A force plate for one foot must tip 7 degrees either way about a 10 mm pin, and this part carries its load cell on that pin, inside a fork with a 16.2 mm gap. The gap reaches 37 mm in front of the pin, 29 mm at the screw heads on its floor, and the fork ends 13 mm behind the pin. The fork also holds a fixed 10 mm pin 50 mm below the pivot, which should end the tipping, and has a hole for an 8 mm lock pin 100 mm below it. The cell, 150 x 50 x 35 mm, stands upright with its mounting face 49 mm behind the pivot and its lower end 95 mm below it; that end is fixed by four M8 threads at 30 x 19 mm, the lowest 9 mm up, while the rest must flex freely and needs an overload stop 49 mm above the pivot. The foot pushes with 2.9 kN, at worst 85 mm below the pivot; four a year, indoors.

A T-shaped section suits both neighbours: a 16 mm web that turns in the fork and a 45 mm wide flange behind it for the cell. It is milled in one piece from S235 plate, since a weld could warp the cell's seat.

The web also leaves room for the cell's screws. They are 15 mm off centre and their heads have a radius of 6.5 mm, so they clear it by 0.5 mm.

Only the lower 41 mm of the flange is raised to the cell's face. Above that it lies 3 mm back, and the cell can flex. An M6 thread near the top takes the overload stop screw.

A curved slot around the lower pin ends the tipping at 7°. The three lock holes are 100 mm from the pivot, where 7° spaces them 12.2 mm apart and leaves 4 mm of metal. At 50 mm they would run together. The low push puts 2.9 · 85 / 100 = 2.5 kN on the lock pin.

The model, in FreeCAD:

```python
"""Cell carrier. The origin is on the pivot's axis, which is z; x points back to the cell, and y up."""

import math
import FreeCAD as App
import Part
from FreeCAD import Vector

X = Vector(1, 0, 0)
Z = Vector(0, 0, 1)
SIDES = (-1, 1)
CLEAR = {4: 4.5, 5: 5.5, 6: 6.6, 8: 9, 10: 11, 12: 13.5}


def grid(first, second):
    return [(a, b) for a in first for b in second]


def both(size):
    return (-size, size)


def polar(radius, angle):
    return radius * math.cos(math.radians(angle)), radius * math.sin(math.radians(angle))


GRID = 45
HALF = GRID / 2
SWIVEL = 7
SWIVEL_ARM = 100
SWIVEL_STOP = 50
LOCK_HOLE = 8.2
PIN_D = 10
PIN_FREE = 10.03
WEB_T, FLANGE_FRONT, FLANGE_REAR, CELL_SEAT = 16, 34, 46, 49  # from the swivel pin
CELL_L = 150
CELL_LOW = -95
CELL_PAD = 36
CELL_ROWS = (9, 28)
CELL_FIXED = grid(both(15), [CELL_LOW + k for k in CELL_ROWS])
OVERLOAD_AT = 49


def holes(d, way, points, depth):
    return [Part.makeCylinder(d / 2, depth, Vector(*p), way) for p in points]


def at_z(z, points):
    return [(x, y, z) for x, y in points]


def arc(start, middle, end):
    return Part.Arc(start, middle, end).toShape()


def outline(corners):
    """A flat face through corners (x, y) or (x, y, radius)."""
    points = [Vector(c[0], c[1], 0) for c in corners]
    ends, arcs = [], []
    for i, corner in enumerate(corners):
        p = points[i]
        if len(corner) == 2:
            ends.append((p, p))
            arcs.append(None)
            continue
        radius = corner[2]
        back = (points[i - 1] - p).normalize()
        ahead = (points[(i + 1) % len(points)] - p).normalize()
        half = back.getAngle(ahead) / 2
        reach = radius / math.tan(half)
        start, end = p + back * reach, p + ahead * reach
        middle = p + (back + ahead).normalize() * (radius / math.sin(half) - radius)
        ends.append((start, end))
        arcs.append(arc(start, middle, end))
    edges = []
    for i in range(len(corners)):
        if arcs[i]:
            edges.append(arcs[i])
        edges.append(Part.LineSegment(ends[i][1], ends[(i + 1) % len(ends)][0]).toShape())
    return Part.Face(Part.Wire(edges))


def block(x, y, z):
    """A box between the limits given for each axis."""
    return Part.makeBox(abs(x[1] - x[0]), abs(y[1] - y[0]), abs(z[1] - z[0]), Vector(min(x), min(y), min(z)))


def full_width(face):
    return face.translated(Z * -HALF).extrude(Z * GRID)


CARRIER_LOW, CARRIER_TOP = CELL_LOW - 5, CELL_LOW + CELL_L + 5


def carrier_outline():
    seat_end = CELL_LOW + CELL_PAD  # past the seat the cell is free to flex
    return outline([(-22, -119, 12), (22, -119, 12), (FLANGE_FRONT, CARRIER_LOW, 12), (CELL_SEAT, CARRIER_LOW), (CELL_SEAT, seat_end), (FLANGE_REAR, seat_end + 14, 20),
                    (FLANGE_REAR, CARRIER_TOP), (FLANGE_FRONT, CARRIER_TOP), (FLANGE_FRONT, 30, 12), (-17, 15, 17)])


def swivel_slot():
    r = (PIN_D + 0.3) / 2
    first, last = -90 - SWIVEL, -90 + SWIVEL

    def at(radius, angle):
        return Vector(*polar(radius, angle), 0)

    outer, inner = SWIVEL_STOP + r, SWIVEL_STOP - r
    return Part.Face(Part.Wire([
        arc(at(outer, first), at(outer, -90), at(outer, last)),
        arc(at(outer, last), at(SWIVEL_STOP, last) + at(r, last + 90), at(inner, last)),
        arc(at(inner, last), at(inner, -90), at(inner, first)),
        arc(at(inner, first), at(SWIVEL_STOP, first) + at(r, first - 90), at(outer, first)),
    ]))


carrier = full_width(carrier_outline())
for side in SIDES:
    carrier = carrier.cut(block((-GRID, FLANGE_FRONT), both(CELL_L), (side * WEB_T / 2, side * HALF)))
carrier = carrier.cut(full_width(swivel_slot())).removeSplitter()

cuts = holes(PIN_FREE, -Z, [(0, 0, WEB_T / 2)], WEB_T)  # reamed
cuts += holes(LOCK_HOLE, -Z, at_z(WEB_T / 2, [polar(SWIVEL_ARM, k * SWIVEL - 90) for k in (-1, 0, 1)]), WEB_T)
cuts += holes(CLEAR[8], -X, [(CELL_SEAT, w, x) for x, w in CELL_FIXED], CELL_SEAT - FLANGE_FRONT)
cuts += holes(6, -X, [(FLANGE_REAR, OVERLOAD_AT, 0)], FLANGE_REAR - FLANGE_FRONT)  # tapped M6
for hole in cuts:
    carrier = carrier.cut(hole)

result = carrier.removeSplitter()
Part.show(result)
```
